At the top of our disinfection robot a vertical PVC pipe, 75 mm outside with 2.3 mm walls, brings up fine mist on a slow stream of air. We need the piece that sits on the pipe and sends the mist out to four sides at right angles. A separate lid will close it from above, so leave it open there.

The blower gives very little pressure, so the outlets should not throttle the 70.4 mm bore by much. Mist condenses on every surface: those drops must run back down the pipe, never out onto the floor or a guest's bed. Lid, pipe and nozzle come off together for cleaning. Keep within a 220 mm circle, so that it does not catch on door frames when the robot turns. Liquid is water-based. 1,000 a year.

Drainage shapes this part. Four troughs leave a 96 mm hub and rise 9 degrees outward, so drops run inward. The hub's floor has a hole of 70.4 mm, exactly the pipe's bore, so no rim dams the liquid; the floor round it is level and keeps a film.

Each trough is 40 mm wide outside with 2.2 mm walls, about 35 mm clear and 24 mm high. The four together give some 3,300 mm² against the pipe's 3,890, or 85%. They reach 94 mm from the centre, 188 mm over all.

Open at the top, the part is injection moulded in ABS with a simple two-part mould and no slides. For that the mouths lean 3 degrees, so the mould's halves can shut on each other there, and the walls have 1 degree of draft. Inside corners are rounded to 1.2 mm.

Underneath, a socket 21 mm long takes the pipe. It tapers from about 75.5 to 75.06 mm, so the pipe enters easily. Such pipe is made 75.0 to 75.3 mm outside, so nearly every one wedges before it is home: push it on against the hub's floor while the solvent cement is wet. One of just 75 mm keeps 0.06 mm of play at the root, so hold it straight until the cement sets.

CAD program (FreeCAD, mm):

```python
"""Nozzle."""

import math

import FreeCAD as App
import Part
from FreeCAD import Vector

DRAFT = 1
SHUT_OFF = 3
LINER_R = 1.2
ROOT_R = 0.8
PIPE_D = 75
PIPE_WALL = 2.3
PIPE_DRAFT = 0.6
SOCKET_D = PIPE_D + 0.06  # at the root of a cemented taper socket
NOZZLE_D = 96
NOZZLE_REACH = 94
MOUTH_W = 40
MOUTH_RISE = 9
NOZZLE_WALL = 2.2
NOZZLE_LIP = 1.5
NOZZLE_FLOOR = 8
NOZZLE_SPLIT = 34
SLEEVE_D = 81
SLEEVE_L = 13


def tan(angle):
    return math.tan(math.radians(angle))


def prism(points, direction):
    return Part.Face(Part.makePolygon(points + points[:1])).extrude(direction)


def rounding(before, corner, after, radius):
    """Start, middle and end of the arc that rounds a corner."""
    u, v = (before - corner).normalize(), (after - corner).normalize()
    half = u.getAngle(v) / 2
    middle = (u + v).normalize() * (radius / math.sin(half) - radius)
    run = radius / math.tan(half)
    return corner + u * run, corner + middle, corner + v * run


NOZZLE_RISE = (NOZZLE_REACH - NOZZLE_D / 2) * tan(MOUTH_RISE)
MOUTHS = [
    App.Placement(
        Vector(x * NOZZLE_REACH, y * NOZZLE_REACH, NOZZLE_FLOOR + NOZZLE_RISE + NOZZLE_LIP),
        App.Rotation(Vector(0, 0, 1), Vector(x, y, tan(SHUT_OFF))),
    )
    for x, y in ((1, 0), (0, 1), (-1, 0), (0, -1))
]


def spouts(low, high, half, reach=NOZZLE_REACH, lean=0):
    """The nozzle's cross of four spouts between two heights at the hub, rising outward; lean narrows them downward."""
    hub, rise = NOZZLE_D / 2, (reach - NOZZLE_D / 2) * tan(MOUTH_RISE)
    side = [
        (-reach, low + rise), (-hub, low), (hub, low), (reach, low + rise),
        (reach, high + rise), (hub, high), (-hub, high), (-reach, high + rise),
    ]
    # the section runs 1 mm past the side profile all round
    bottom, top = low - 1, high + rise + 1
    foot, head = half - (high + rise - bottom) * tan(lean), half + tan(lean)
    section = [(-foot, bottom), (foot, bottom), (head, top), (-head, top)]
    spout = prism([Vector(x, -half - 1, z) for x, z in side], Vector(0, 2 * half + 2, 0))
    spout = spout.common(prism([Vector(-reach - 1, y, z) for y, z in section], Vector(2 * reach + 2, 0, 0)))
    return spout.fuse(spout.rotated(Vector(0, 0, 0), Vector(0, 0, 1), 90)).removeSplitter()


def make_hub():
    """Hub, still solid above its floor, with the skirt, the sleeve and the socket below."""
    grip, taper = SOCKET_D / 2, (SLEEVE_L + NOZZLE_FLOOR) * tan(PIPE_DRAFT)
    skirt = NOZZLE_D / 2 - NOZZLE_WALL - 0.5
    sleeve_end = Vector(SLEEVE_D / 2 - taper, 0, -SLEEVE_L)
    sleeve_root = Vector(SLEEVE_D / 2, 0, NOZZLE_FLOOR)
    skirt_root = Vector(skirt - NOZZLE_FLOOR * tan(DRAFT), 0, NOZZLE_FLOOR)
    skirt_end = Vector(skirt, 0, 0)
    inner = rounding(sleeve_end, sleeve_root, skirt_root, ROOT_R)
    outer = rounding(sleeve_root, skirt_root, skirt_end, ROOT_R)

    edges = Part.makePolygon([
        Vector(0, 0, NOZZLE_SPLIT),
        Vector(0, 0, NOZZLE_FLOOR),
        Vector(grip, 0, NOZZLE_FLOOR),
        Vector(grip + taper, 0, -SLEEVE_L),  # taper socket for the pipe
        sleeve_end,
        inner[0],
    ]).Edges
    edges.append(Part.Arc(*inner).toShape())
    edges.append(Part.LineSegment(inner[2], outer[0]).toShape())
    edges.append(Part.Arc(*outer).toShape())
    edges += Part.makePolygon([
        outer[2],
        skirt_end,
        Vector(NOZZLE_D / 2 - NOZZLE_SPLIT * tan(DRAFT), 0, 0),
        Vector(NOZZLE_D / 2, 0, NOZZLE_SPLIT),
        Vector(0, 0, NOZZLE_SPLIT),
    ]).Edges
    return Part.Face(Part.Wire(edges)).revolve(Vector(0, 0, 0), Vector(0, 0, 1), 360)


def on_floor(point, floor):
    """Whether a point lies on the floor of the hub or of a trough."""
    out = max(abs(point.x), abs(point.y)) - NOZZLE_D / 2
    return abs(point.z - floor - max(0, out) * tan(MOUTH_RISE)) < 0.01


def make_nozzle():
    """Hub, socket and four rising troughs, from the hub's lower edge."""
    floor = NOZZLE_FLOOR + NOZZLE_WALL

    # the spouts start inside the hub's wall
    arms = spouts(NOZZLE_FLOOR, NOZZLE_SPLIT, MOUTH_W / 2, lean=DRAFT)
    arms = arms.cut(Part.makeCylinder(NOZZLE_D / 2 - NOZZLE_WALL / 2, 2 * NOZZLE_SPLIT))
    nozzle = make_hub().fuse(arms).removeSplitter()
    for mouth in MOUTHS:
        beyond = Part.makeBox(200, 200, 20, Vector(-100, -100, 0))
        nozzle = nozzle.cut(beyond.transformed(mouth.toMatrix()))

    inside = NOZZLE_D / 2 - NOZZLE_WALL
    depth = NOZZLE_SPLIT - floor
    cavity = Part.makeCone(inside - depth * tan(DRAFT), inside, depth, Vector(0, 0, floor))
    troughs = spouts(floor, NOZZLE_SPLIT + 1, MOUTH_W / 2 - NOZZLE_WALL, NOZZLE_REACH + 1, DRAFT)
    nozzle = nozzle.cut(cavity.fuse(troughs).removeSplitter())
    nozzle = nozzle.cut(Part.makeCylinder(PIPE_D / 2 - PIPE_WALL, 12, Vector(0, 0, NOZZLE_FLOOR - 6)))

    # the foot of the inside walls, without the edges that run across a trough
    feet = [
        e for e in nozzle.Edges
        if all(on_floor(v.Point, floor) for v in e.Vertexes)
        and min(abs(e.CenterOfMass.x), abs(e.CenterOfMass.y)) > 1
    ]
    return nozzle.makeFillet(LINER_R, feet)


result = make_nozzle()
Part.show(result)
```
